Rear half of a toy robot's left shoulder armour, which carries the arm. Datum: the shoulder axis, in the seam plane; x from the robot's middle; mm.

- It turns on a 12 mm shaft. A rubber ring at x 63.6 needs a 15.4 seat; the journal is at 78.6. A collar on the shaft, 16.6 in diameter from x 59.8 to 62.2, holds the arm sideways; another, 14.8 from x 65 to 67, keeps the ring in place.
- The upper arm hangs in it at x 78.6 by a flange 26 wide, from 14.6 to 17.6 below the axis, over a neck 20 wide and 9 deep.
- The front half's 5.5 mm bosses, at x 68, 17 up, and x 101, 4 down, end 6 in front of the seam.
- A 22.4 lens sits at x 96.8, 29 up. Its apron narrows downward from 21 to 10 wide and ends 13.6 up. Wires rise to it from x 80.
- The torso's end wall, x 54.4 to 56.2, has a window of 18.1 radius. Its edges, 45° ahead of the top and at the bottom, must stop the arm 45° back and 158° forward.
- Loads at the fist, 141 down: 90 N pull, 25 N against the stops.

This half does three jobs: bearing, hanger and stop. It is moulded in ABS with 1.8 mm walls, and the seam through the shaft's axis lets every seat be an open half-round.

The arm's flange rests on a ledge 0.1 mm below it, which makes the bottom wall 3.3 mm thick there. Saddles carry the ring's seat and the journal.

The stop is a lug between 12 and 17.3 mm radius that reaches into the torso's window. At the fist, 25 N makes 25 × 141/14.7 = 240 N there. It bends the lug over 2.2 mm, about 20 MPa, and a web behind the lug leads the load into the shell.

Two screw wells reach past the seam, and their sockets take the front half's bosses, which also aligns the halves. The heads sink in from behind, out of sight.

The part in CadQuery (millimetres):

```python
"""Left armour back. The origin is on the shoulder's axis, in the robot's middle; y is up, z points back from the seam, and x to the robot's right, so the finished part lies at minus x."""

import math
import cadquery as cq


def polar(start, length, degrees):
    return start[0] + length * math.cos(math.radians(degrees)), start[1] + length * math.sin(math.radians(degrees))


def oblong(x0, x1, y0, y1):
    return [(x0, y0), (x1, y0), (x1, y1), (x0, y1)]


WALL = 1.8
DRAFT = 2  # degrees on outer walls
PIN_DRAFT = 0.6  # on bosses, ribs and bores
SHUT_OFF = 3.5  # on the sides of notches, along which the mould's halves shut on each other
CORNER_R, ROOT_R = 0.9, 0.6  # inside, where walls meet; at the feet of ribs and bosses
SEAM_W, SEAM_DEPTH = 1, 0.35  # panel lines
BOSS_D, CLEARANCE_D = 5.5, 2.9
WELL_D, WELL_BOSS_D, WELL_FLOOR, SPIGOT = 5.4, 8.2, 2, 1.2  # a screw's well, whose socket takes the end of the other half's boss
ARMOUR_JOINT = -6
SHOULDER_RANGE = (-45, 158)
STOP_R = (12, 17.3)
STOP_X = 53.8
HUB_D = 12
CLUTCH_X = 63.6
CLUTCH_SEAT_D = 15.4
ARMOUR = [(-21, 58, 97, 18, 1.5, 1.5, 9, 2), (-15.5, 57.6, 107, 20.5, 1.5, 1.5, 16, 3.2), (-1, 57.3, 114, 24.5, 1.5, 1.5, 22, 4.6), (7, 57.3, 115.8, 24.3, 1.5, 1.5, 24, 5), (27.3, 57.8, 101, 16, 1.5, 1.5, 14, 2)]
ARMOUR_SCREWS = [(68, 17), (101, -4)]
LENS_X = 96.8
LENS_D = 22.4
LENS_APRON = [(13.6, 5, 13, 2, 1), (17, 9, 11, 4, 1.5), (27, 10.6, 3.6, 4, 1.2)]
ARM_X = 78.6
UPPER_ARM_NECK = (10, 9)
ARMOUR_LEDGE = -17.7


def tan(degrees):
    return math.tan(math.radians(degrees))


def spans(lengths, rounds):
    """Straights and rounded corners of a chain of points, each as the (leg, share of it) of its two or three poles."""
    shares = []
    for k, length in enumerate(lengths):
        a, b = rounds[k] / length, rounds[k + 1] / length
        shares.append((a / (a + b), a / (a + b)) if a + b > 0.85 else (a, 1 - b))
    out = []
    for k, (a, b) in enumerate(shares):
        if rounds[k]:
            out.append([(k - 1, shares[k - 1][1]), (k, 0), (k, a)])
        if b > a:
            out.append([(k, a), (k, b)])
    return out


def polygon(points):
    return cq.Face.makeFromWires(cq.Wire.makePolygon(points, close=True))


def curve(poles):
    return cq.Edge.makeLine(*poles) if len(poles) == 2 else cq.Edge.makeBezier(list(poles))


def on_curve(poles, t):
    """The point at t on the curve of three poles."""
    a, b, c = poles
    return a * (1 - t) ** 2 + b * (2 * t * (1 - t)) + c * t ** 2


def patch(rows):
    """A face over a grid of two or three poles each way."""
    columns = list(zip(*rows))
    if len(rows) == len(columns) == 2:
        (a, b), (d, c) = rows
        if abs((b - a).cross(d - a).normalized().dot(c - a)) < 1e-9:
            return polygon([a, b, c, d])
    if len(rows) == 2:
        return cq.Face.makeRuledSurface(curve(rows[0]), curve(rows[1]))
    if len(columns) == 2:
        return cq.Face.makeRuledSurface(curve(columns[0]), curve(columns[1]))
    border = [curve(rows[0]), curve(columns[-1]), curve(rows[-1][::-1]), curve(columns[0][::-1])]
    steps = (0.25, 0.5, 0.75)
    points = [on_curve([on_curve(row, s) for row in rows], t) for s in steps for t in steps]
    return cq.Face.makeNSidedSurface(border, points)


def skin(net, along, across):
    """A solid lofted through the sections of net, with the corners rounded that along and across name. It stands on a flat floor."""
    def spot(row, column):
        (i, s), (j, t) = row, column
        return (net[i][j] * (1 - t) + net[i][j + 1] * t) * (1 - s) + (net[i + 1][j] * (1 - t) + net[i + 1][j + 1] * t) * s

    faces = [patch([[spot(r, c) for c in columns] for r in rows]) for rows in along for columns in across]
    ends = [[curve([spot(r, c) for c in columns]) for columns in across] for r in (along[0][0], along[-1][-1])]
    sills = [cq.Edge.makeLine(net[k][0], net[k][-1]) for k in (0, -1)]
    rims = [curve([spot(r, c) for r in rows]) for c in (across[0][0], across[-1][-1]) for rows in along]
    for edges in (ends[0] + sills[:1], ends[1] + sills[1:], rims + sills):
        faces.append(cq.Face.makeFromWires(cq.Wire.assembleEdges(edges)))
    return cq.Solid.makeSolid(cq.Shell.makeShell(faces))


def inset(outline, by):
    """The outline with each side moved inward."""
    points = [cq.Vector(p[0], p[1], 0) for p in outline]
    turn = math.copysign(1, sum(a.cross(b).z for a, b in zip(points, points[1:] + points[:1])))
    normals = [cq.Vector(0, 0, turn).cross(b - a).normalized() for a, b in zip(points, points[1:] + points[:1])]
    return [p + (normals[k - 1] + normals[k]) * (by / (1 + normals[k - 1].dot(normals[k]))) for k, p in enumerate(points)]


def pad(outline, z0, z1, draft=DRAFT, true_at=None):
    """An outline extruded from z0 to z1, narrowing that way; it has its true size at z0 or at true_at."""
    start = 0 if true_at is None else -abs(true_at - z0) * tan(draft)
    first = [cq.Vector(p.x, p.y, z0) for p in inset(outline, start)]
    last = [cq.Vector(p.x, p.y, z1) for p in inset(outline, start + abs(z1 - z0) * tan(draft))]
    sides = zip(first, first[1:] + first[:1], last[1:] + last[:1], last)
    return cq.Solid.makeSolid(cq.Shell.makeShell([polygon(list(points)) for points in (first, last, *sides)]))


def offset_net(net, grow):
    """The net moved off its own faces by grow, with ends and floor kept flat."""
    out, last = [], len(net) - 1
    for i, section in enumerate(net):
        out.append([])
        for j, p in enumerate(section):
            ups = [(net[i + s][j] - p) * s for s in (-1, 1) if 0 <= i + s <= last]
            overs = [(section[j + s] - p) * s for s in (-1, 1) if 0 <= j + s < len(section)]
            faces = [(a.cross(b).normalized(), grow, 1) for a in overs for b in ups]
            if i in (0, last):
                faces.append(((section[-1] - section[0]).cross(section[2] - section[0]).normalized() * (-1 if i else 1), grow, 1e4))
            if j in (0, len(section) - 1):
                faces.append((cq.Vector(0, 0, -1), 1 if grow < 0 else 0, 1e4))
            a, b, c = (sum((n * (n.dot(e) * w) for n, _, w in faces), e * 0.03) for e in (cq.Vector(1, 0, 0), cq.Vector(0, 1, 0), cq.Vector(0, 0, 1)))
            r = sum((n * (g * w) for n, g, w in faces), cq.Vector(0, 0, 0))
            move = cq.Vector(r.dot(b.cross(c)), r.dot(c.cross(a)), r.dot(a.cross(b))) * (1 / a.dot(b.cross(c)))
            if j in (0, len(section) - 1):
                move = cq.Vector(move.x, move.y, -1 if grow < 0 else 0)
            if i in (0, last):
                n = faces[len(ups) * len(overs)][0]
                move = move + cq.Vector(0, (grow - n.dot(move)) / n.y, 0)
            out[-1].append(p + move)
    return out


def armour(grow=0):
    """The half body along y through the rows of ARMOUR (y, x0, x1, top, bevel's width, its height, the same for the x1 side).
    grow offsets it; a room reaches 1 under the parting, and the edge of its last face is rounded."""
    rows = ARMOUR
    middle, half = (rows[0][0] + rows[-1][0]) / 2, (rows[-1][0] - rows[0][0]) / 2
    lean = tan(DRAFT + 0.5)
    net = []
    for y, x0, x1, top, w0, h0, w1, h1 in rows:
        section = [(x0, 0), (x0 + lean * (top - h0), top - h0), (x0 + lean * top + w0, top), (x1 - lean * top - w1, top), (x1 - lean * (top - h1), top - h1), (x1, 0)]
        net.append([cq.Vector(x, y - (y - middle) / half * z * tan(DRAFT), z) for x, z in section])
    if grow:
        net = offset_net(net, grow)
    rounds = [0, 0.9, 0.9, 0.9, 0]
    legs = [math.hypot(b[0] - a[0], max(abs(b[1] - a[1]), abs(b[2] - a[2]))) for a, b in zip(rows, rows[1:])]
    sides = [sum((s[j + 1] - s[j]).Length for s in net) / len(net) for j in range(5)]
    if grow < -1:
        end = CORNER_R
        sill, wide, high = (net[-1][0] + net[-1][-1]) * 0.5, net[-1][-1].x - net[-1][0].x, max(p.z for p in net[-1]) - net[-1][0].z
        net.append([sill + cq.Vector(p.x * (1 - 2 * end / wide), p.y * (1 - end / high), p.z * (1 - end / high)) for p in [p - sill for p in net[-1]]])
        legs, rounds = [*legs, end], [*rounds[:-1], end, 0]
    corners = [max(r + grow * 0.4, 0.3) for r in (1, 1, 14, 0.8)]
    return skin(net, spans(legs, rounds), spans(sides, [0, *corners, 0]))


def turned(profile, at=(0, 0)):
    """A profile of (radius, z) revolved about the upright through at."""
    body = cq.Workplane("XZ").polyline(profile).close().revolve(360, (0, 0, 0), (0, 1, 0))
    return body.rotate((0, 0, 0), (0, 0, 1), 17).translate((at[0], at[1], 0)).val()


def seat(d, x0, x1):
    """The room of a half-round bearing along x, open to the parting."""
    return cq.Workplane(cq.Plane(origin=(x0, 0, 0), xDir=(0, 0, -1), normal=(1, 0, 0))).circle(d / 2).extrude(x1 - x0)


def height(form, x, y):
    """How high the form stands at that place."""
    inside = cq.Edge.makeLine(cq.Vector(x, y, -2), cq.Vector(x, y, 60)).intersect(form)
    return max((v.Z for v in inside.Vertices()), default=0)


def sunk(plain, floor, *outlines):
    """Recesses in the plain form that go down to the floor."""
    recesses = []
    for outline in outlines:
        centre = [sum(p[k] for p in outline) / len(outline) for k in (0, 1)]
        heights = [height(plain, *p) for p in [*outline, centre]]
        low, high = max(min(heights) - 2.4, -0.7), max(heights) + 3.3
        recesses.append(pad(outline, high, low, 1.2, sum(heights) / len(heights)).cut(floor))
    return recesses


def seams(plain, floor, *lines):
    """Panel lines along x, as (x0, x1, y), which follow the surface of the form."""
    grooves = []
    for x0, x1, y in lines:
        heights = [height(plain, x0 + (x1 - x0) * k / 6, y) for k in range(7)]
        low, high = max(min(heights) - 2, -0.7), max(heights) + 1.5
        grooves.append(pad(oblong(x0, x1, y - SEAM_W / 2, y + SEAM_W / 2), high, low, PIN_DRAFT, (low + high) / 2).cut(floor))
    return grooves


def well_boss(at, z, roof=70):
    """The boss round a screw's well; the other half's boss ends at z, in its socket."""
    r, foot = WELL_BOSS_D / 2, z - SPIGOT
    return turned([(0, foot), (r, foot), (r + (roof - foot) * tan(PIN_DRAFT), roof), (0, roof)], at)


def well(at, z, roof=70):
    r, socket, head = CLEARANCE_D / 2, BOSS_D / 2 + 0.1, z + WELL_FLOOR
    return turned([(0, z - SPIGOT - 0.1), (socket + 0.15, z - SPIGOT - 0.1), (socket, z), (r, z), (r, head), (WELL_D / 2, head),
                   (WELL_D / 2 + (roof - head) * tan(PIN_DRAFT), roof), (0, roof)], at)


def sideways(outline, x0, x1):
    """An outline of (depth, height) drawn out along x."""
    return cq.Workplane("YZ", origin=(x0, 0, 0)).polyline([(y, z) for z, y in outline]).close().extrude(x1 - x0)


def lens_notch(gap):
    side = LENS_D / 2 + gap
    outline = [(-1, LENS_APRON[0][0] - gap - 0.35), (4.4 + gap, LENS_APRON[0][0] - gap), (8.8 + gap, 16.6), (side - 0.6, 22), (side, 27), (side, 32), (-1, 32)]
    return sideways(outline, LENS_X - 1, 120).intersect(cq.Workplane(obj=pad(oblong(LENS_X, 121, 10, 34), -2, side + 1, SHUT_OFF, side - 0.3)))


def armour_notches():
    half, deep = UPPER_ARM_NECK
    return [seat(HUB_D + 0.3, 55, CLUTCH_X - 2), seat(CLUTCH_SEAT_D, CLUTCH_X - 2, CLUTCH_X + 2), seat(HUB_D + 0.3, ARM_X - 2, ARM_X + 2), lens_notch(0.15),
            pad(oblong(80, LENS_X + 1, 22, 30), -1, 6, SHUT_OFF), pad(oblong(ARM_X - half - 0.3, ARM_X + half + 0.3, -23, ARMOUR_LEDGE + 1), -1, deep + 0.15, SHUT_OFF, 0)]


def armour_back():
    plain, room = armour(), armour(-WALL)
    # bosses and ribs are trimmed to this, so that they end in the middle of the shell's wall
    core = armour(-WALL / 2).fuse(cq.Solid.makeBox(600, 800, 80, cq.Vector(-300, -400, -80.4)))

    vents = sunk(plain, armour(-0.5), [(96, 5), (103.4, 5.2), (103.4, 0.6), (99, 0.6)], [(105, 5.2), (110.6, 5.4), (109, 0.6), (105, 0.6)])
    belt = seams(plain, armour(-SEAM_DEPTH), (59.4, 117, 6.6), (59.4, 95.4, -1.6))
    half = cq.Workplane(obj=plain)
    for tool in [*vents, *belt, room]:
        half = half.cut(cq.Workplane(obj=tool))

    saddles = [pad(oblong(x - half_t, x + half_t, -11, 11), 26, 0, PIN_DRAFT) for x, half_t in ((CLUTCH_X, 1.5), (ARM_X, 1.1))]  # round the friction ring, and over the arm's load
    web = pad(oblong(58.4, 66, STOP_R[0] + 2, STOP_R[0] + 3.8), 26, 0, PIN_DRAFT)  # backs the lug
    ledge = pad(oblong(56, ARM_X + 18, -22, ARMOUR_LEDGE), 0.1, 26, -PIN_DRAFT)  # on which the upper arm hangs
    ribs = saddles[1].fuse(ledge, *[well_boss(at, ARMOUR_JOINT) for at in ARMOUR_SCREWS]).intersect(core)
    half = half.union(cq.Workplane(obj=ribs))

    def is_root(edge):
        """Whether a rib or boss meets the inside of the shell along the edge, above the ledge's foot."""
        middle = edge.positionAt(0.5)
        if not ARMOUR_LEDGE + 0.05 <= middle.y <= ARMOUR[-1][0]:
            return False
        point = cq.Vertex.makeVertex(middle.x, middle.y, middle.z)
        return all(min(point.distance(s) for s in form.Shells()) < 0.01 for form in (room, ribs))

    half = half.newObject([e for e in half.edges().vals() if is_root(e)]).fillet(ROOT_R)
    half = half.union(cq.Workplane(obj=saddles[0].fuse(web).intersect(core)))

    for tool in armour_notches():
        half = half.cut(tool)
    for at in ARMOUR_SCREWS:
        half = half.cut(well(at, ARMOUR_JOINT))

    # the lug ends the arm's travel on the torso's front shell, so that no linkage bears a forced arm
    far = SHOULDER_RANGE[1] - 90
    return half.union(sideways([(0, STOP_R[0]), (0, STOP_R[1]), polar((0, 0), STOP_R[1], far), polar((0, 0), STOP_R[0] + 1.1, far)], STOP_X, 58.8))


result = armour_back().mirror("YZ")
```
